One removable pin joins a 5.9 t underwater vehicle to its lifting head; everything hangs on it. Only one is needed each year.

The vehicle's lug is 80 mm thick. It sits in the middle of a slot 80.5 mm wide in the head, which measures 140 mm over its two outer flats. Both have 42 mm bores in line. The pin goes in from one side. On the other flat there is a 60 mm washer, 4 mm thick, with an M20 lock nut 24 mm high.

The worst lift is 2 g with the line 15 degrees off plumb, fore or aft. The pin lies fore and aft, and the line's latch pulls on the head 190 mm above it. The pin is wet with sea water, stands on deck between dives, and has to come out by hand tools when the head is taken off.

The load is 2 × 5,900 × 9.81 = 116 kN in double shear. A 41.92 mm shank slides into the 42 mm bores by hand, and its shear stress is 58,000 / 1,380 = 42 MPa with the line plumb.

I turn it from duplex 2205 bar, which needs no coating that would scrape off in the bores. A head 58 mm across and 10 mm thick stops one side. The shank runs the full 140 mm, so no thread lies in a bore. An M20 end takes washer and nut, which only keep the pin in. The lock nut would turn a pin with a smooth, round head, and could not be undone. So the head has two flats, 50 mm apart, for a spanner, and still laps the bore by 4 mm there.

Bending is the weak point. With the line plumb and the load spread evenly over lug and cheeks, the moment is 58 kN × 35 mm = 2.03 kN m, and the stress is 281 MPa. At 15 degrees the line also pulls 30 kN along the pin, and 30 kN × 190 mm = 5.7 kN m tilts the head. If the pin alone resists that, the two cheeks, whose middles are 110 mm apart, take 56 ± 52 kN. The shear stress rises to 108,000 / 1,380 = 78 MPa. With the lug's bearing load varying linearly through its thickness, the moment peaks at 2.6 kN m, and the stress is 360 MPa. Annealed 316 yields at about 205, so standard bar misses the 2 g lift. It holds about 1.4 g with the line plumb, and 1.1 g at 15 degrees. So I order duplex 2205 with a certified yield of at least 450 MPa, which is 1.25 times the stress at 15 degrees and 1.6 times that with the line plumb. I would also proof-load the pin before use.

The part in CadQuery (millimetres):

```python
"""Lift pin."""

import cadquery as cq

LIFT_PIN = 42


def spin(profile):
    """Revolves (radius, z) points about z."""
    return cq.Workplane("XZ").polyline(profile).close().revolve(360, (0, 0, 0), (0, 1, 0))


BAIL_FLATS = 140


def headed_pin(d, grip):
    """Head under z = 0, shank, and an M20 end for its nut."""
    r = d / 2 - 0.04
    return [(0, -10), (r + 7, -10), (r + 8, -9), (r + 8, 0), (r, 0), (r, grip - 1), (r - 1, grip), (10, grip), (10, grip + 2), (8, grip + 2), (8, grip + 6.15), (10, grip + 6.15), (10, grip + 30.5), (8.5, grip + 32), (0, grip + 32)]


LIFT_PIN_PROFILE = headed_pin(LIFT_PIN, BAIL_FLATS)
HEAD_FLATS = 50  # a spanner holds the head here while the lock nut turns

# duplex 2205, yield at least 450 MPa
pin = spin(LIFT_PIN_PROFILE).cut(
    cq.Workplane("XY")
    .pushPoints([(-HEAD_FLATS, 0), (HEAD_FLATS, 0)])
    .box(HEAD_FLATS, 2 * HEAD_FLATS, HEAD_FLATS)
)

result = pin
```
